The battery of our model helicopter rides on a sliding tray between two side plates. Please design the part that guides and locks the tray on the left plate. Measure along the slope from the tray's nose, up and down from the tray's mid-height, and inward from the plate.

- Plate: 1.2 mm thick, with holes for 2 mm screws, 6 mm long, at 21.5, 34 and 84 mm, at mid-height. Its edge is 2.7 mm above mid-height and ends at 92.7 mm.
- Tray: side 6.2 mm from the plate, with a rib 1.5 mm thick reaching to 5 mm from it. Its full-width nose ends at 6.8 mm, its tail at 89.8 mm. A fine line across its top, at 21 mm, should meet one on the guide when the tray is home.
- Lock: a barb 8.8 to 12 mm from the plate, its locking face at 14.6 mm and its tip 4.3 mm below mid-height. The sprung tongue beyond 12 mm must stay free.

In a hard manoeuvre the pack pulls 12 N, shared with the right side. The tray slides in from the nose at every flight. We need 2,000 a year.

The part is a long guide with a catch, so one moulding does both jobs. Glass-filled nylon keeps the catch stiff.

The bar is 85 mm long, 5.4 mm high and 6 mm deep. A groove 1.9 mm high and 1.2 mm deep gives the 1.5 mm rib 0.2 mm of play on each side. Its mouth flares over 2.5 mm so that the tray finds its way in. The bar's front end, at 7 mm, stops the tray's wide nose.

Below the bar an arm reaches 11.6 mm from the plate, 0.4 mm short of the tongue. It overlaps the barb by 2.8 mm across and, with its draft, 1.3 mm in height. A thicker foot, 4 mm deep, backs it. Beyond that foot, 6 N at about 6 mm bends a 2.6 x 4.4 mm section to some 8 MPa, even without the bar's help.

From 4 to 6 mm out from the plate, the arm is joined to the bar. Otherwise a slot only about 0.25 mm high would part them there, and the mould would need a steel fin that thin and 2 mm tall, which would soon break. The tray's side, at 6.2 mm, clears the joint by 0.2 mm.

Pockets 2.8 mm deep in the back leave 2 mm behind the groove, which keeps the walls even. Three 1.6 mm pilots take thread-forming screws. They open into the groove: a 6 mm screw through the 1.2 mm plate ends level with the groove's floor, and a longer one would block the rib. A fine line crosses the top edge at 21 mm, to meet the tray's.

CAD program (CadQuery, mm):

```python
"""Left rail. Lies along Y, measured from the tray's nose, with +X up from mid-height and its back, z = 0, on the plate; the tray runs in the groove in its face, and latches behind its arm."""

import cadquery as cq

PILOT_D = 1.6
WALL = 2
HALF = 17
RAIL_FROM, RAIL_TO, RAIL_W, RAIL_H, RAIL_SCREWS = 7, 92, 6, 5.4, (21.5, 34, 84)
RAIL_RELIEF, GROOVE_DEPTH, GROOVE_H = (49, 79, 2.8), 1.2, 1.9
RAIL_MOUTH = (2.5, 1.1)
SEAM = (21, 0.5, 0.3)
TRAY_PLAY = 0.2
CATCH_AT, CATCH_T, CATCH_H, CATCH_PLAY = 14.5, 2.6, 4.4, 0.4
LATCH_W = 10


def oblong(x0, x1, y0, y1):
    return cq.Workplane("XY").center((x0 + x1) / 2, (y0 + y1) / 2).rect(x1 - x0, y1 - y0)


(start, end, depth), (lead, flare), (seam, seam_w, seam_depth) = RAIL_RELIEF, RAIL_MOUTH, SEAM
groove = [(GROOVE_H / 2 + flare, RAIL_FROM), (GROOVE_H / 2, RAIL_FROM + lead), (GROOVE_H / 2, RAIL_TO - WALL)]
arm = oblong(-RAIL_H / 2 - TRAY_PLAY - CATCH_H, -RAIL_H / 2 - TRAY_PLAY, CATCH_AT - CATCH_T, CATCH_AT)

rail = (
    oblong(-RAIL_H / 2, RAIL_H / 2, RAIL_FROM, RAIL_TO).extrude(RAIL_W)
    .union(oblong(-RAIL_H / 2 - TRAY_PLAY - CATCH_H, -RAIL_H / 2, CATCH_AT - CATCH_T, CATCH_AT + 3).extrude(RAIL_W - 2))
    .union(arm.extrude(HALF - LATCH_W / 2 - CATCH_PLAY, taper=0.55))
    # joins the arm to the bar: a slot between them would be too thin for the mould's steel
    .union(oblong(-RAIL_H / 2 - 1, 1 - RAIL_H / 2, CATCH_AT - CATCH_T, CATCH_AT).extrude(RAIL_W, taper=0.55))
    .cut(oblong(-RAIL_H, RAIL_H, start, end).extrude(depth))
    .cut(
        cq.Workplane("XY", origin=(0, 0, RAIL_W - GROOVE_DEPTH))
        .polyline(groove + [(-x, y) for x, y in reversed(groove)])
        .close()
        .extrude(RAIL_W)
    )
    .cut(oblong(RAIL_H / 2 - seam_depth, RAIL_H, seam - seam_w / 2, seam + seam_w / 2).extrude(RAIL_W))
)
for front, rear in ((RAIL_FROM - 1, RAIL_SCREWS[0]), RAIL_SCREWS[:2], (RAIL_SCREWS[1], start + 1.5), (RAIL_SCREWS[2] - 0.5, RAIL_TO + 1.5)):
    pocket = oblong(1.4 - RAIL_H / 2, RAIL_H / 2 - 1.4, front + 2.8, rear - 2.8).extrude(depth)
    rail = rail.cut(pocket.edges("|Z").fillet(1))
pilots = cq.Workplane("XY").pushPoints([(0, y) for y in RAIL_SCREWS]).circle(PILOT_D / 2).extrude(RAIL_W)

result = rail.cut(pilots)
```
